A right robot hand needs a grippy surface on its palm, where handles are pressed by the fingers with about 45 N in all. X points to the thumb, Y to the back, Z up from the wrist.

The palm's outer surface is smooth and nearly flat: Y −23.2 at Z 72, −23 at Z 90, −22.4 at Z 105, −21 at Z 116. It curves back toward the flanks, which lie 40 to 43 mm from the middle. The printed shell offers a recess 0.8 mm deep there, cut to your outline with 0.15 mm of play.

Stay within X −40 to 39 and Z 68 to 118. Below, the thumb's opening rises toward the thumb's side, from Z 68 at X 34 to Z 79 at X 46. Above, the knuckles stand highest at X 10 and 5.5 mm lower at X −30. Skin grease and dry indoor air; 200 a year.

The pad must grip, stand grease from hands and follow a curved palm. NBR does the first two, and moulding it to the curve means that it lies in the recess without being forced. A small hand-loaded mould is enough.

Its face stands 0.4 mm proud of the palm, so a handle meets rubber before painted plastic. Its back leaves 0.05 mm over the recess floor for adhesive, which makes it 1.15 mm thick. The glue takes sideways pull: even 45 N over some 2800 mm² is under 0.02 MPa. The recess's edge stands 0.15 mm off and only shields the lower part of the rim, so that little can get under it and peel the bond.

The outline covers most of the palm, from about X −37 to 36. Its lower edge climbs from Z 70 on the little finger's side to Z 79 near the thumb, clear of the thumb's opening. The upper edge follows the knuckles: Z 116 at X 10, and 111 at the little finger. All corners are rounded, so none can lift easily.

The part in build123d (millimetres):

```python
"""Right palm pad."""

import functools
import math
from bisect import bisect
from itertools import accumulate
from build123d import *

RIGHT = 1
SKIN_ROWS = [(0, 24.5, -24.5, 24.5, 2, 2), (10, 24.5, -24.5, 24.5, 2, 2), (18, 24.8, -24.5, 24.5, 2.15, 2.1), (27, 26.8, -24.2, 22.6, 2.6, 2.5), (39, 31.4, -23.6, 20, 3, 3.1),
             (54, 37.4, -23.2, 18.2, 3.2, 3.6), (72, 41.6, -23.2, 17.1, 3.3, 3.9), (90, 42.8, -23, 16.6, 3.7, 4), (105, 41.6, -22.4, 15.8, 4.2, 4), (116, 40, -21, 14.3, 4.4, 4), (128, 37, -18.2, 11.8, 4.4, 3.8)]
PAD_PROUD = 0.4
PAD_RECESS = 0.8
PAD_GLUE = 0.05
PALM_PAD = [(-35, 70, 6), (-14, 71.5, 30), (10, 76, 40), (34, 79, 7), (36.5, 96, 40), (34, 114, 4), (10, 116, 60), (-34, 111, 4), (-38, 92, 40)]  # x, z, corner radius


def turned(p, degrees):
    c, s = math.cos(math.radians(degrees)), math.sin(math.radians(degrees))
    return p[0] * c - p[1] * s, p[0] * s + p[1] * c


def plus(p, q):
    return p[0] + q[0], p[1] + q[1]


def heading(p, q=(0, 0)):
    """Direction of p as seen from q."""
    return math.degrees(math.atan2(p[1] - q[1], p[0] - q[0]))


def joined(corners):
    """A face from (start, middle, end) of each corner: an arc, or one point; straight lines run between."""
    edges = []
    for (a, m, b), (c, _, _) in zip(corners, corners[1:] + corners[:1]):
        if math.dist(a, b) > 1e-6:
            edges.append(Edge.make_three_point_arc(a, m, b))
        if math.dist(b, c) > 1e-6:
            edges.append(Edge.make_line(b, c))
    face = Face(Wire(edges))
    return face if face.normal_at().Z > 0 else -face


def outline(*points):
    """A polygon of (x, y), or (x, y, r) where the corner is rounded."""
    corners = []
    for a, p, b in zip(points[-1:] + points, points, points[1:] + points[:1]):
        r, come = p[2] if len(p) > 2 else 0, heading(p, a)
        bend = (heading(b, p) - come + 180) % 360 - 180
        r = math.copysign(r, bend)
        centre = plus(p, turned((-r * math.tan(math.radians(bend / 2)), r), come))
        corners.append([plus(centre, turned((0, -r), come + bend * f)) for f in (0, 0.5, 1)])
    return joined(corners)


def section(x, half, low, high, n_low, n_high):
    """A superellipse across X: n = 2 is an ellipse, 4 is full."""
    mid, edges = (low + high) / 2, []
    for rise, n in ((high - mid, n_high), (low - mid, n_low)):
        turns = [k * math.pi / 400 for k in range(401)]
        fine = [Vector(x, half * math.copysign(abs(math.cos(t)) ** (2 / n), math.cos(t)), mid + rise * (abs(math.sin(t)) ** (2 / n) if 0 < k < 400 else 0)) for k, t in enumerate(turns)]
        run = [0, *accumulate((b - a).length for a, b in zip(fine, fine[1:]))]
        spots = [(bisect(run, s := run[-1] * k / 12) - 1, s) for k in range(1, 12)]
        points = [fine[0], *(fine[i] + (fine[i + 1] - fine[i]) * ((s - run[i]) / (run[i + 1] - run[i])) for i, s in spots), fine[-1]]
        ways = [Vector(0, 0, math.copysign(run[-1] / 12, way * rise)) for way in (1, -1)]
        edges.append(Edge.make_spline(points, ways, parameters=list(range(13)), scale=False))
    return Wire(edges)


def even(rows, count=20):
    """Rows at even steps, on curves that pass through the given ones and never overshoot them."""
    steps = [math.hypot(b[0] - a[0], max(abs(v - u) for u, v in zip(a[1:4], b[1:4]))) for a, b in zip(rows, rows[1:])]
    rates = [[(v - u) / h for u, v in zip(a, b)] for a, b, h in zip(rows, rows[1:], steps)]
    slopes = [rates[0], *([2 * p * q / (p + q) if p * q > 0 else 0 for p, q in zip(a, b)] for a, b in zip(rates, rates[1:])), rates[-1]]
    out = []
    for i in range(count):
        s, k = i * sum(steps) / (count - 1), 0
        while k < len(steps) - 1 and s > steps[k]:
            s, k = s - steps[k], k + 1
        t, h = s / steps[k], steps[k]
        out.append([(1 + 2 * t) * (1 - t) ** 2 * a + t * (1 - t) ** 2 * h * p + t * t * (3 - 2 * t) * b + t * t * (t - 1) * h * q for a, b, p, q in zip(rows[k], rows[k + 1], slopes[k], slopes[k + 1])])
    return out


def body(rows, at, wall=0.0):
    """A smooth solid through the rows, along the X of plane at; with wall, so much smaller and open at its first end."""
    rows = [(x - (k == 0) * abs(wall), half - wall, low + wall, high - wall, *n) for k, (x, half, low, high, *n) in enumerate(even(rows))]
    return Solid.make_loft([at * section(*row) for row in rows])


UP_THE_PALM = Plane((0, 0, 0), x_dir=(0, 0, 1), z_dir=(0, 1, 0))


def across(y):
    """The plane of constant y, with x to the right and z up; it looks toward the palm."""
    return Plane.XZ.offset(-y)


def handed(part, side):
    return part if side == RIGHT else mirror(part, Plane.YZ)


@functools.cache
def skin(depth=0.0):
    """The outside of the palm, or what lies so much under it."""
    return body(SKIN_ROWS, UP_THE_PALM, depth)


def pad_prism(points, grow=0.0):
    face = outline(*points)
    return Solid.extrude(across(-8) * (Face(face.outer_wire().offset_2d(grow)) if grow else face), (0, -30, 0))


side = RIGHT
points = PALM_PAD
side = side

with BuildPart() as part:
    add(pad_prism(points))
    add(skin(-PAD_PROUD), mode=Mode.INTERSECT)
    add(skin(PAD_RECESS - PAD_GLUE), mode=Mode.SUBTRACT)

result = handed(part.part, side)
```
